- Head of a truck's steering column, hidden under a plastic cover. It holds the sensor that the small steering wheel turns.
- Datum: the wheel's axis, u and v square to it, heights along it from the cover's upper face.
- Sensor: its neck, M22 x 1, comes down through the cover, which is 3 mm thick there, and must be held from beneath.
- Column: a tube 38 x 4, parallel to the axis, centred at u -8, v 47. It ends 11 mm below the datum.
- A screw boss of the cover, 9 mm across, comes down at u 20, v -32.
- The wheel is 188 mm across. A driver may lean on its rim with 300 N.
- 150 a year.

The wheel's axis lies 48 mm beside the column, so the plate works as a short bracket. It fills the 8 mm between the cover's underside and the tube's end, which also gives the sensor's neck eight turns of thread.

Leaning on the far rim, the driver loads the plate 123 mm from the tube's near edge: 37 N m. The plate is about 101 wide there and sees 34 MPa, so S235 is enough.

The outline is two merged discs. One, 116 across, is centred on the wheel and backs up the thin cover round the sensor. The other, 60 across, surrounds the tube by 11 mm, which leaves room for a weld all round.

A 10.5 mm hole lets the cover's boss through without touching. The plate is laser-cut flat, and only the M22 thread is machined, by tapping.

CAD program (FreeCAD, mm):

```python
"""Wheel plate. The column's head. The wheel sensor screws into it, M22 x 1."""

import FreeCAD as App
import Part
from FreeCAD import Vector

POD_T = 3
POD_SCREWS = [(20, -32), (180, -15), (180, 148), (105, 148)]
COLUMN_AT = (-8, 47)

WHEEL_PLATE_T = 8


def disc(d, at=(0, 0)):
    return Part.makeCylinder(d / 2, WHEEL_PLATE_T, Vector(at[0], at[1], -POD_T - WHEEL_PLATE_T))


plate = disc(116).fuse(disc(60, COLUMN_AT)).removeSplitter()
plate = plate.cut(disc(22))
plate = plate.cut(disc(10.5, POD_SCREWS[0]))

result = plate
Part.show(result)
```
